- Holds the outer ring of a motor's located ball bearing, so that the shaft has no end float and the ring cannot creep in its warm aluminium seat.
- Datum: the ring's rear face, z = 0, on the shaft axis.
- Bearing: outer ring 35 mm outside and 29 inside, standing 0.2 mm proud of the shield's floor.
- Shield: recess 56 mm across; three M3 threads on a 46 mm circle, 120° apart.
- Brake: its spigot fills the recess from z = 3.2 on, so nothing may stand higher.
- Shaft: a 20 mm sleeve spins through the middle.
- Axial load: 170 N, at about 120 °C.
- 10,000 a year.

The brake leaves 3.2 mm, so the plate is 3 mm thick and its three screws are countersunk flush. S355 steel keeps a plate this thin stiff enough to carry the clamp force from the screw circle in to the ring.

It is a plain disc 55.6 mm across, which drops into the recess with 0.2 mm all round. The 30 mm bore covers most of the outer ring's face, yet clears the spinning sleeve by 5 mm.

Because the ring stands proud, the plate touches it before the floor, and all the clamping goes into the bearing. Each M3 at 0.6 Nm gives about 0.6 / (0.2 × 0.003) = 1 kN. The 3 kN in total is far above the 170 N load and keeps the ring still when the seat opens with heat.

A compound die cuts outside and bore together. Holes and countersinks are drilled in a jig, and zinc keeps off rust.

CAD program (FreeCAD, mm):

```python
"""Bearing plate. Clamps the located bearing's outer ring against its shoulder, so that it neither floats nor creeps."""

from math import cos, radians, sin

import FreeCAD as App
import Part
from FreeCAD import Vector

M3_CLEAR = 3.4
M3_SINK = 6.8
BRAKE_ANGLES = (90, 210, 330)
PLATE_D = 55.6
PLATE_BORE = 30
PLATE_T = 3
PLATE_PCD = 46


def polar(r, degrees):
    return r * cos(radians(degrees)), r * sin(radians(degrees))


PLATE_SPOTS = [polar(PLATE_PCD / 2, a) for a in BRAKE_ANGLES]

plate = Part.makeCylinder(PLATE_D / 2, PLATE_T)
plate = plate.cut(Part.makeCylinder(PLATE_BORE / 2, PLATE_T))

sink_depth = (M3_SINK - M3_CLEAR) / 2  # 90 degree countersink
for x, y in PLATE_SPOTS:
    plate = plate.cut(Part.makeCylinder(M3_CLEAR / 2, PLATE_T, Vector(x, y, 0)))
    plate = plate.cut(Part.makeCone(M3_CLEAR / 2, M3_SINK / 2, sink_depth, Vector(x, y, PLATE_T - sink_depth)))

result = plate
Part.show(result)
```
